Halfway along a 4.9 m cleaning bridge, one cross plate joins the two beams and carries the middle wheels and brushes. Datum: x from the bridge's centre line, z up from the glass, y from the plate's rear face.

- Beams: inner faces at x = ±250, z 35 to 95. M6 screws come through them at y 47, z 46.5 and 83.5.
- Wheel housing: seats at y 3, with two 36 mm pilots at x ±47.9, z 45. Four M5 screws round each, on a 34 square.
- Brush housings: 36 mm pilots at x ±169.1, z 55, with M6 screws 27 to either side on the line to x 0, z 103. Each slides 8 down and 2 up, square to that line.
- Chain tensioner: M6 screw at x 0, set from z 49 to 63.
- Chain hood: 148 wide, inside end at y 60, M4 screws at x ±90, z 69. Close it from below, under z 20.
- Load 220 N, upward on the wheel housing; outdoors; 300 a year.

Everything here is holes in one plane plus two faces square to it, which suits a laser-cut and folded sheet. I use 3 mm 5052, which folds well and resists weather, and powder coat it.

The web is 488 wide and runs from z 22 to 95. A flange at each side lies against its beam over the full 60 mm of height and extends to y 59. Holes of 8.7 mm take pressed-in M6 nuts, so the screws are driven from outside without a second spanner.

The wheel pilots get round holes of 36.3. The brush pilots and their screws get slots leaning 15.8 degrees, so a brush can be lowered without changing its distance from the point at z 103 by more than a fraction of a millimetre.

A tongue 40 wide drops below the web and folds forward into a shelf, 148 wide at z 16 to 19. It ends at y 59, 1 mm short of the hood's end wall.

The part in CadQuery (millimetres):

```python
"""Middle plate. Its shelf shuts the chain guard from below."""

import math
import cadquery as cq

WALL_T, SKIN_T = 3, 2
EDGE_BREAK = 0.3  # brushed on to the cut edges of pieces that are too large to tumble
CLEAR = {3: 3.2, 4: 4.5, 5: 5.5, 6: 6.6, 8: 9, 10: 11, 12: 13}
CLINCH = {4: (5.4, 7.9, 2), 5: (6.4, 8.7, 2), 6: (8.7, 11, 4)}  # hole, body, height
SPAN = 500
BEAM_H = 60
BEAM_Z = 65
BOLT_ROWS = (BEAM_Z - 18.5, BEAM_Z + 18.5)  # each screw runs between two webs that stand under its head
MIDDLE_BOLT = 20
SIDE = SPAN / 2
FLOOR_Z = 20
WALL_FOOT = FLOOR_Z + SKIN_T
CHAIN_PITCH = 8
CHAIN_SLACK = 0.2
TEETH = 14
LINKS = {"Travel chain": 46, "Wheel chain": 38, "Brush chain": 58}
WHEELBASE, BRUSH_CENTRES = ((LINKS[chain] - TEETH) * CHAIN_PITCH / 2 - CHAIN_SLACK for chain in ("Wheel chain", "Brush chain"))
WHEEL_D = 90
WHEEL_AXES = [(side * WHEELBASE / 2, WHEEL_D / 2) for side in (-1, 1)]
BRUSH_D = 120
BRUSH_DEPTH = 5  # by which the glass bends the bristles
BRUSH_Z = BRUSH_D / 2 - BRUSH_DEPTH
BRUSH_SET = (-8, 2)  # how far the housings slide down, as the bristles wear, and up
COLLAR_OUT = 10
BEARING_W = 9
SPACER_L = 8
SEAL_SPACER_L = 11
SPROCKET_W = 18
FIRST_BEARING = 9
SECOND_BEARING = FIRST_BEARING + BEARING_W + SPACER_L
BORE_DEPTH = SECOND_BEARING + BEARING_W
NEAR_SEAT = BORE_DEPTH + SEAL_SPACER_L
FAR_SEAT = NEAR_SEAT + SPROCKET_W
HOUSING_BOLTS = 34
SPIGOT_D = 36
EAR_AT = 27
MIDDLE_Y = -(FAR_SEAT - COLLAR_OUT) / 2
MIDDLE_FLANGE = MIDDLE_BOLT - MIDDLE_Y + 12
GUARD_W = 148
GUARD_END = 62
GUARD_SCREWS = [(-90, 69), (90, 69)]
SHELF_Z, SHELF_NECK, SHELF_END = WALL_FOOT - 2 * WALL_T, 40, GUARD_END - SKIN_T - 1
MOTOR_Z = 103
SHOE_SET = (49, 63)
BRUSH_X = round(math.sqrt(BRUSH_CENTRES ** 2 - (MOTOR_Z - BRUSH_Z) ** 2), 1)
BRUSH_AXES = [(side * BRUSH_X, BRUSH_Z) for side in (-1, 1)]
BRUSH_LEAN = math.degrees(math.atan2(MOTOR_Z - BRUSH_Z, BRUSH_X))
BEAM_FOOT = BEAM_Z - BEAM_H / 2
BOTH = (-1, 1)


def square_pattern(pitch, x=0, y=0):
    return [(x + a * pitch / 2, y + b * pitch / 2) for a in BOTH for b in BOTH]


EARS = [(side * EAR_AT, 0) for side in BOTH]


def axle_holes():
    """Pilots and screw holes for the wheel axles; a slot for the chain's shoe; slots for the brush housings, square to their chains, so that setting them leaves the tension."""
    holes = (
        cq.Workplane("XZ")
        .pushPoints(WHEEL_AXES)
        .circle(SPIGOT_D / 2 + 0.15)
        .pushPoints([p for axis in WHEEL_AXES for p in square_pattern(HOUSING_BOLTS, *axis)])
        .circle(CLEAR[5] / 2)
        .pushPoints([(0, sum(SHOE_SET) / 2)])
        .slot2D(SHOE_SET[1] - SHOE_SET[0] + CLEAR[6], CLEAR[6], 90)
        .extrude(-WALL_T)
    )
    travel = BRUSH_SET[1] - BRUSH_SET[0]
    for side, (x, z) in zip(BOTH, BRUSH_AXES):
        housing = (
            cq.Workplane("XZ", origin=(x, 0, z))
            .transformed(rotate=(0, 0, -side * BRUSH_LEAN))
            .center(0, sum(BRUSH_SET) / 2)
            .slot2D(travel + SPIGOT_D + 0.3, SPIGOT_D + 0.3, 90)
            .pushPoints(EARS)
            .slot2D(travel + CLEAR[6], CLEAR[6], 90)
            .extrude(-WALL_T)
        )
        holes = holes.union(housing)
    return holes


def side_flanges(length, bolt, low, high):
    """The two flanges by which a cross plate is bolted to the beams."""
    start = SIDE - WALL_T / 2 - 4 * WALL_T
    bend = SIDE - 2 * WALL_T

    def outline(e):
        c = e.Center()
        in_bend = e.Length() > high - low - 1 and c.x > start + 1 and c.y < length - WALL_T - 1
        return e.Length() > WALL_T + 0.1 and not in_bend

    flange = (
        cq.Workplane("XY", origin=(0, 0, low))
        .moveTo(start, 0)
        .lineTo(bend, 0)
        .tangentArcPoint((SIDE, 2 * WALL_T), relative=False)
        .lineTo(SIDE, length)
        .lineTo(SIDE - WALL_T, length)
        .lineTo(SIDE - WALL_T, 2 * WALL_T)
        .tangentArcPoint((bend, WALL_T), relative=False)
        .lineTo(start, WALL_T)
        .close()
        .extrude(high - low)
        .edges()
        .filter(outline)
        .chamfer(EDGE_BREAK)
    )
    bolts = (
        cq.Workplane("YZ")
        .pushPoints([(bolt, z) for z in BOLT_ROWS])
        .circle(CLINCH[6][0] / 2)
        .extrude(SIDE, both=True)
    )
    return flange.mirror("YZ", union=True).cut(bolts)


top = BEAM_Z + BEAM_H / 2

web = (
    cq.Workplane("XZ")
    .center(0, (WALL_FOOT + top) / 2)
    .rect(SPAN - 4 * WALL_T, top - WALL_FOOT)
    .extrude(-WALL_T)
    .edges("|Y and <Z")
    .fillet(10)
)
neck = (
    cq.Workplane("YZ")
    .moveTo(0, WALL_FOOT + WALL_T)
    .lineTo(0, WALL_FOOT)
    .tangentArcPoint((2 * WALL_T, SHELF_Z), relative=False)
    .lineTo(SHELF_END, SHELF_Z)
    .lineTo(SHELF_END, SHELF_Z + WALL_T)
    .lineTo(2 * WALL_T, SHELF_Z + WALL_T)
    .tangentArcPoint((WALL_T, WALL_FOOT), relative=False)
    .lineTo(WALL_T, WALL_FOOT + WALL_T)
    .close()
    .extrude(SHELF_NECK / 2, both=True)
)
shelf = (
    cq.Workplane("XY", origin=(0, (SHELF_END + 6 * WALL_T) / 2, SHELF_Z))
    .rect(GUARD_W, SHELF_END - 6 * WALL_T)
    .extrude(WALL_T)
    .edges("|Z")
    .fillet(3)
)


def plate_outline(e):
    """The long edges of the sheet; those of the neck are out of a hand's reach and stay square."""
    box = e.BoundingBox()
    return e.Length() > WALL_T + 0.1 and max(-box.xmin, box.xmax) > SHELF_NECK / 2 + 1


plate = web.union(neck).union(shelf).edges().filter(plate_outline).chamfer(EDGE_BREAK)
guard_holes = cq.Workplane("XZ").pushPoints(GUARD_SCREWS).circle(CLEAR[4] / 2).extrude(-WALL_T)
plate = plate.cut(guard_holes).cut(axle_holes())

result = plate.union(side_flanges(MIDDLE_FLANGE, MIDDLE_BOLT - MIDDLE_Y, BEAM_FOOT, top))
```
